Below a dry motor, this part carries the wet end of a sump pump: it forms the casing's upper half round a 54 mm impeller, takes a 25 mm bore hose from above, 54 mm to the side of the shaft, and lets the 8 mm shaft through without a seal. Measured down from the underside of a 1.5 mm bracket foot, water stands between 54 and 99 mm, the impeller's 13 mm hub begins at 86 mm, its disc and vanes fill 109.5 to 121 mm, and the cover's floor is at 122 mm; that cover has a rim 8.7 mm high round circles of 42.5 mm radius (2 mm beside the shaft) and 16.5 mm (at the hose), with five inward catches, whose tips lie 2.8 mm in from that outline, about 6 mm above its floor, and a sealing ridge 3 mm high, whose outer face lies 4.1 mm in and fits tightly inside this part. Three M4 threads in the motor lie on a 35.5 mm radius, 120° apart, two of them above the foot. The third, toward which the 42.5 mm circle is shifted, lies 90° anticlockwise from the hose as seen from above, and its boss has a 6 mm spigot that reaches 1.5 mm down, level with the foot's underside. The impeller turns clockwise as seen from above; we need 50,000 a year, and the hose may be pulled down with 30 N.

Everything from the motor's face to the hose is one ABS injection moulding, which saves joints and keeps the shaft's hole in line with the motor. Three legs leave 87 mm open between casing and flange, so spilled water drops away and the highest water stays 35 mm below the flange. The legs have open sections about 3 mm thick, which mould without heavy lumps.

The shaft passes an 11 mm hole at the top of a collar, with 1.5 mm all round, and a small arch in the collar lets air out. The barb has three ridges 27.2 mm across and a 20 mm bore. A spiral wall guides the water toward it. A lip with a crest takes the cover's catches.

In the flange, bores grip 6 mm steel sleeves that carry the screws' force, because loaded ABS creeps. The flange is open in the middle so that the tool reaches the collar; two side slides form the barb and the roof.

The model, in CadQuery:

```python
"""Pump body. Heights run up from the casing's seam, 113 mm below the underside of the bracket's foot; the shaft is the z axis."""

from math import acos, atan2, cos, degrees, hypot, radians, sin, tan
import cadquery as cq

SLEEVE_D = 6
SLEEVE_GRIP = 0.08
SLEEVE_SEAT = 3
CASING_R, CASING_X, NOSE_R, NOSE_Y = 42.5, 2, 16.5, -54  # off the shaft's axis, so that the room widens toward the outlet
WALL, DRAFT = 2.5, 1
LIP_H, LIP_IN, LIP_PLAY, CREST, CATCH_TIP = 9, 4.2, 0.1, 2.25, 2.8  # snap joint, as insets from the outline: the catches overlap the crest by 0.55
CREST_Z = -3.2
RAMP_ANGLE = 50
VOLUTE = [(-7, -29.5), (-28, -13.5), (-28.5, 17.5)]  # the spiral wall, from its tongue; it ends short of the lip, so that the room behind it is flushed
VOLUTE_T = 1.8
ROOF_H, ROOF_EDGE = 7, 6.5
COLLAR_R, COLLAR_H, COLLAR_EDGE, COLLAR_HOLE, VENT_D, VENT_Z = 17.5, 37, 3, 11, 5, 11.5
BARB_R, RIDGE_R, BARB_BORE, BARB_H, BARB_BLEND, RIDGES, RIDGE_PITCH = 12.4, 13.6, 20, 28, 2.5, 3, 4.7  # for 25 mm (1 inch) hose
FLANGE_R, FLANGE_WALL, FLANGE_Z, FLANGE_H, LOBE_R = 37.5, 3, 94, 19, 4.8
LOBE_ROOT = 2
BODY_SCREW_R, FLANGE_DRAFT, LEG_ROOT = 35.5, 0.7, 12
FRONT_LEG = [(15.2, -17.7), (22.6, -17.5), (28.3, -6.4), (24.9, -6.3), (20.8, -14.3), (15.2, -14.5)]
REAR_LEG = [(5.7, 21), (5.7, 28.1), (0, 28.6), (-5.7, 28.1), (-5.7, 21), (-3.2, 21), (-2.4, 25.5), (2.4, 25.5), (3.2, 21)]
FRONT_LEAN, REAR_LEAN = (6.8, -5.3), (0, 8.6)
SHEET = 1.5
FOOT_END_R = 5


def slope(height, angle=DRAFT):
    return height * tan(radians(angle))


def polar(r, angle):
    return r * cos(radians(angle)), r * sin(radians(angle))


def outline(*corners):
    """A flat shape through corners (u, v), or (u, v, radius) where it is rounded."""
    points = [c[:2] for c in corners]
    shape = cq.Sketch().polygon(points + points[:1])
    for u, v, *radius in corners:
        if radius:
            shape = shape.reset().vertices(cq.selectors.NearestToPointSelector((u, v, 0))).fillet(radius[0])
    return shape.reset()


def turned(*corners, at=(0, 0)):
    """Revolves a section of corners (r, z) about an upright axis."""
    return cq.Workplane("XZ", origin=(*at, 0)).placeSketch(outline(*corners)).revolve(360, (0, 0), (0, 1))


def pear(inset, z):
    """The casing's outline at height z."""
    length = hypot(CASING_X, NOSE_Y)
    big, small, angle = CASING_R - inset, NOSE_R - inset, degrees(acos((CASING_R - NOSE_R) / length)) - 90
    (bx, by), (sx, sy) = polar(big, angle), polar(small, angle)
    return (
        cq.Workplane(cq.Plane((0, NOSE_Y, z), (-NOSE_Y, -CASING_X, 0), (0, 0, 1)))
        .moveTo(bx, length + by)
        .threePointArc((0, length + big), (-bx, length + by))
        .lineTo(-sx, sy)
        .threePointArc((0, -small), (sx, sy))
        .close()
    )


def pear_block(*rows):
    """A solid through outlines (inset, z), from the bottom up."""
    block, *others = [
        pear(a, low).extrude(high - low, taper=degrees(atan2(b - a, high - low)))
        for (a, low), (b, high) in zip(rows, rows[1:])
    ]
    for other in others:
        block = block.union(other)
    return block


def ramp(inset):
    """Height of the snap's ramp from the seam, at this inset."""
    return CREST_Z + slope(inset - CREST, 90 - RAMP_ANGLE)


def leg(section, lean):
    """A leaning leg, with a root that runs on up inside the flange."""
    way = cq.Vector(*lean, FLANGE_Z - ROOF_H)
    foot = cq.Face.makeFromWires(cq.Wire.makePolygon([(x, y, ROOF_H) for x, y in section], close=True))
    root = cq.Workplane("XY", origin=(*lean, FLANGE_Z)).polyline(section).close().extrude(LEG_ROOT, taper=DRAFT)
    return cq.Workplane(obj=cq.Solid.extrudeLinear(foot, way)).union(root)


def vent():
    # The collar's air vent runs down through the roof, so that the core forms it from below
    return (
        cq.Workplane("XZ", origin=(0, 2 * WALL - COLLAR_R, 0))
        .moveTo(-VENT_D / 2 - 0.3, 0)
        .lineTo(VENT_D / 2 + 0.3, 0)
        .lineTo(VENT_D / 2, VENT_Z)
        .threePointArc((0, VENT_Z + VENT_D / 2), (-VENT_D / 2, VENT_Z))
        .close()
        .extrude(2 * WALL + 1.3)
    )


def volute():
    """The spiral wall, a round-ended slot along an arc, drawn down from the roof."""
    points = [cq.Vector(x, y, 0) for x, y in VOLUTE]
    spiral = cq.Edge.makeThreePointArc(*points)
    centre, r = spiral.arcCenter(), spiral.radius()
    inner = [centre + (p - centre) * ((r - VOLUTE_T / 2) / r) for p in points]
    outer = [centre + (p - centre) * ((r + VOLUTE_T / 2) / r) for p in points]
    tongue = points[0] - spiral.tangentAt(0) * (VOLUTE_T / 2)
    end = points[2] + spiral.tangentAt(1) * (VOLUTE_T / 2)
    return (
        cq.Workplane("XY", origin=(0, 0, ROOF_H - WALL))
        .moveTo(outer[0].x, outer[0].y)
        .threePointArc(outer[1], outer[2])
        .threePointArc(end, inner[2])
        .threePointArc(inner[1], inner[0])
        .threePointArc(tongue, outer[0])
        .close()
        .extrude(WALL - ROOF_H - LIP_H + LIP_PLAY, taper=DRAFT)
    )


def at_barb_foot(edge):
    middle = edge.positionAt(0.5)
    return middle.z < ROOF_H + 0.1 and abs(hypot(middle.x, middle.y - NOSE_Y) - BARB_R) < 0.01


def casing_top():
    """Roof, barb, collar, lip and volute wall."""
    groove, collar_top = CATCH_TIP + LIP_PLAY, COLLAR_R - slope(COLLAR_H - ROOF_H, 2)
    steps = [BARB_H - k * RIDGE_PITCH for k in range(RIDGES, 0, -1)]
    ridges = [corner for z in steps for corner in ((BARB_R, z - 0.2), (RIDGE_R, z))]
    top = pear(0, 0).extrude(ROOF_H).faces(">Z").edges().fillet(ROOF_EDGE)
    top = top.union(turned((0, 1), (BARB_R, 1), *ridges, (BARB_R, BARB_H), (0, BARB_H), at=(0, NOSE_Y)))
    top = top.edges().filter(at_barb_foot).fillet(BARB_BLEND)
    top = top.union(turned((0, ROOF_H - 1), (COLLAR_R + 2, ROOF_H - 1), (COLLAR_R + 2, ROOF_H), (COLLAR_R, ROOF_H, 1), (collar_top, COLLAR_H, COLLAR_EDGE), (0, COLLAR_H)))
    # Lip down to the cover's floor: a lead-in, a crest, a ramp and a groove for the catches
    top = top.union(pear_block((groove, -LIP_H), (groove, CREST_Z - 2.5), (CREST, CREST_Z - 0.5), (CREST, CREST_Z), (groove, ramp(groove)), (groove, 0)))
    # Water room, bores and vent
    room = pear(LIP_IN, -LIP_H).extrude(LIP_H + ROOF_H - WALL, taper=DRAFT).faces(">Z").edges().fillet(2)
    top = top.cut(room)
    top = top.cut(turned((0, 0), (BARB_BORE / 2 + slope(BARB_H, 0.7), 0), (BARB_BORE / 2, BARB_H), (0, BARB_H), at=(0, NOSE_Y)))
    top = top.cut(turned((0, 0), (COLLAR_R - WALL + slope(ROOF_H, 2), 0), (collar_top - WALL, COLLAR_H - WALL, 1), (COLLAR_HOLE / 2 + slope(WALL, 2), COLLAR_H - WALL),
                         (COLLAR_HOLE / 2, COLLAR_H), (0, COLLAR_H)))
    top = top.cut(vent())
    # Volute wall
    return top.union(volute())


def flange_plan():
    """The flange's outline: a circle with six lobes, rounded where they meet."""
    root_r, lobe_reach = FLANGE_R + LOBE_ROOT, LOBE_R + LOBE_ROOT
    spread = degrees(acos((root_r**2 + BODY_SCREW_R**2 - lobe_reach**2) / (2 * root_r * BODY_SCREW_R)))
    # Where a root's arc touches the lobe on the x axis
    rx, ry = polar(root_r, spread)
    tx, ty = (LOBE_ROOT * BODY_SCREW_R + LOBE_R * rx) / lobe_reach, LOBE_R * ry / lobe_reach
    touch_r, touch = hypot(tx, ty), degrees(atan2(ty, tx))
    plan = cq.Workplane("XY").moveTo(*polar(FLANGE_R, spread - 60))
    for angle in range(0, 360, 60):
        plan = (
            plan.threePointArc(polar(FLANGE_R, angle - 30), polar(FLANGE_R, angle - spread))
            .tangentArcPoint(polar(touch_r, angle - touch), relative=False)
            .threePointArc(polar(BODY_SCREW_R + LOBE_R, angle), polar(touch_r, angle + touch))
            .tangentArcPoint(polar(FLANGE_R, angle + spread), relative=False)
        )
    return plan.close()


def flange():
    """An open ring with six screw lobes, of which the motor takes every other one; the bracket's foot is let into its top."""
    height, seat = FLANGE_H + SHEET, (SLEEVE_D - SLEEVE_GRIP) / 2
    bore, lean = FLANGE_R - FLANGE_WALL, slope(height, FLANGE_DRAFT)
    ring = flange_plan().extrude(height, taper=FLANGE_DRAFT)
    ring = ring.cut(turned((0, 0), (bore, 0), (bore + lean, height), (0, height)))
    for angle in range(0, 360, 60):
        at = polar(BODY_SCREW_R, angle)
        ring = ring.union(turned((0, 0), (LOBE_R - lean, 0), (LOBE_R - 2 * lean, height), (0, height), at=at))
        ring = ring.cut(turned((0, 0), (seat, 0), (seat, SLEEVE_SEAT), (seat + slope(height - SLEEVE_SEAT, FLANGE_DRAFT), height), (0, height), at=at))
    foot_end = polar(BODY_SCREW_R, 120)[0] + FOOT_END_R + 1
    foot = cq.Workplane("XY", origin=(foot_end - FLANGE_R / 2, 0, FLANGE_H)).box(FLANGE_R, 3 * FLANGE_R, SHEET, centered=(True, True, False))
    return ring.cut(foot)


front = leg(FRONT_LEG, FRONT_LEAN)
body = (
    casing_top()
    .union(flange().translate((0, 0, FLANGE_Z)))
    .union(front)
    .union(front.mirror("YZ"))
    .union(leg(REAR_LEG, REAR_LEAN))
)

result = body
```
